A servo motor's position sensor and a small circuit board sit in a round chamber at its rear end. This part closes the chamber and comes off for service.

- The chamber's end face is the datum. It is 104 mm round, with four lugs that fill a rectangle 71 mm wide and 97 mm high.
- The chamber's mouth is a 98 mm bore, flared to 99.4 mm over its first 2 mm.
- Tapped M4 holes at (±30.5, ±43.5).
- A loose lead inside reaches to within 1.4 mm of the datum, up to 40 mm from the axis.
- At most 10 mm may stand behind the datum.
- A terminal box stands on top of the chamber. Its cable entry juts out 15.5 mm behind the datum, from 74.5 mm above the axis upward.
- Dust and coolant jets must stay out, to IP65, with an O-ring of 2 mm cord.
- It must be possible to lift it with a screwdriver once the O-ring sticks.
- 6,000 a year.

The cover carries no load, so sealing and easy removal shape it. It is die-cast in A380; only the joint face and spigot are turned and four holes drilled. It is then painted, with the joint face and spigot masked, since paint would use up the spigot's play.

The plate follows the chamber's end and its lugs, and is 3 mm thick. Its middle is hollowed to 2.5 mm, so the lead has 1.9 mm of air.

A 9 mm spigot carries the O-ring, whose groove leaves 1.6 mm to the bore's wall and so squeezes the cord by a fifth. About 2.3 mm of wall remains behind the groove. The spigot has 0.1 mm of play, since it centres nothing and should come out by hand force.

Two notches in the joint, 10 mm wide and 1.2 mm deep, take the screwdriver on opposite sides, so that the cover can be lifted evenly. They lie at the left and right, where the way is free. At the top and bottom, the upper one would have only 22.5 mm of room under the cable entry, too little for a screwdriver.

The model, in CadQuery:

```python
"""Rear cover."""

import cadquery as cq

FLANGE = 140
STOCK = 0.5  # on the machined faces of castings
LEAD_IN = 0.5
COVER_SPIGOT_D = 98
SPIGOT_L, SPIGOT_WALL = 9, 4.7
COVER_PLAY = 0.1
GROOVE_W = 2.7
GROOVE_DEPTH = 1.6
GROOVE_FROM = 2.5
BARREL_D = 104
LUG_W, LUG_H, LUG_R = 71, 97, 5
COVER_T, COVER_WALL, COVER_EDGE_R = 3, 2.5, 0.6
PRY_W, PRY_DEPTH = 10, 1.2  # two notches, at the left and right, by which a screwdriver lifts the cover
CLEARANCE = {3: 3.4, 4: 4.5, 5: 5.5}  # ISO 273 medium


def four(x, y):
    return [(x, y), (-x, y), (-x, -y), (x, -y)]


COVER_SCREWS = four(LUG_W / 2 - LUG_R, LUG_H / 2 - LUG_R)


def turned(points):
    """A round piece, from half its section through points (radius, z)."""
    return cq.Workplane("XZ").polyline(points).close().revolve(360, (0, 0, 0), (0, 1, 0))


def spigot(d, root, way, play):
    """The finished contour of a spigot with its O-ring groove, from its shoulder to its end."""
    r = (d - play) / 2
    floor, near, far = d / 2 - GROOVE_DEPTH, GROOVE_FROM, GROOVE_FROM + GROOVE_W
    steps = [(r, 0), (r, near), (floor, near), (floor, far), (r, far), (r, SPIGOT_L - LEAD_IN), (r - LEAD_IN, SPIGOT_L)]
    return [(radius, root + way * z) for radius, z in steps]


def barrel_outline():
    """The chamber's end face with its four lugs, which the cover follows."""
    lugs = cq.Sketch().rect(LUG_W, LUG_H).vertices().fillet(LUG_R).reset()
    return (
        cq.Sketch()
        .circle(BARREL_D / 2)
        .face(lugs)
        .clean()
        .reset()
        .vertices()
        .filter(lambda v: abs(v.Center().Length - BARREL_D / 2) < 0.01 and abs(v.Center().y) > 1)
        .fillet(3)
        .reset()
    )


def pry_notches():
    profile = cq.Sketch().rect(PRY_W / 2, PRY_W).vertices().fillet(1).reset()
    notch = (
        cq.Workplane("XY", origin=(COVER_SPIGOT_D / 2 + 1 + PRY_W / 4, 0, -STOCK))
        .placeSketch(profile)
        .extrude(PRY_DEPTH + STOCK, taper=5)
    )
    return notch, notch.rotate((0, 0, 0), (0, 0, 1), 180)


def rear_cover_casting():
    """Die-cast, and parted at its joint face."""
    outer, inner, tip = COVER_SPIGOT_D / 2 + STOCK, COVER_SPIGOT_D / 2 - SPIGOT_WALL + 1, -STOCK - SPIGOT_L
    right, left = pry_notches()
    boss = turned([(0, -STOCK), (outer + 0.2, -STOCK), (outer - 0.1, tip), (0, tip)])
    hollow = (
        turned([(0, tip), (inner, tip), (inner - 0.5, COVER_T - COVER_WALL), (0, COVER_T - COVER_WALL)])
        .edges(">Z")
        .fillet(1.5)
    )
    return (
        cq.Workplane("XY", origin=(0, 0, -STOCK))
        .placeSketch(barrel_outline())
        .extrude(COVER_T + STOCK, taper=3)
        .faces(">Z")
        .edges()
        .fillet(COVER_EDGE_R)
        .cut(right)
        .cut(left)
        .union(boss)
        .cut(hollow)
    )


inner = COVER_SPIGOT_D / 2 - SPIGOT_WALL
machined = turned(
    [(FLANGE, 0), *spigot(COVER_SPIGOT_D, 0, -1, COVER_PLAY), (inner, -SPIGOT_L), (inner, -12), (FLANGE, -12)]
)
cover = (
    rear_cover_casting()
    .cut(machined)
    .faces(">Z")
    .workplane(origin=(0, 0, 0))
    .pushPoints(COVER_SCREWS)
    .hole(CLEARANCE[4])
)

result = cover
```
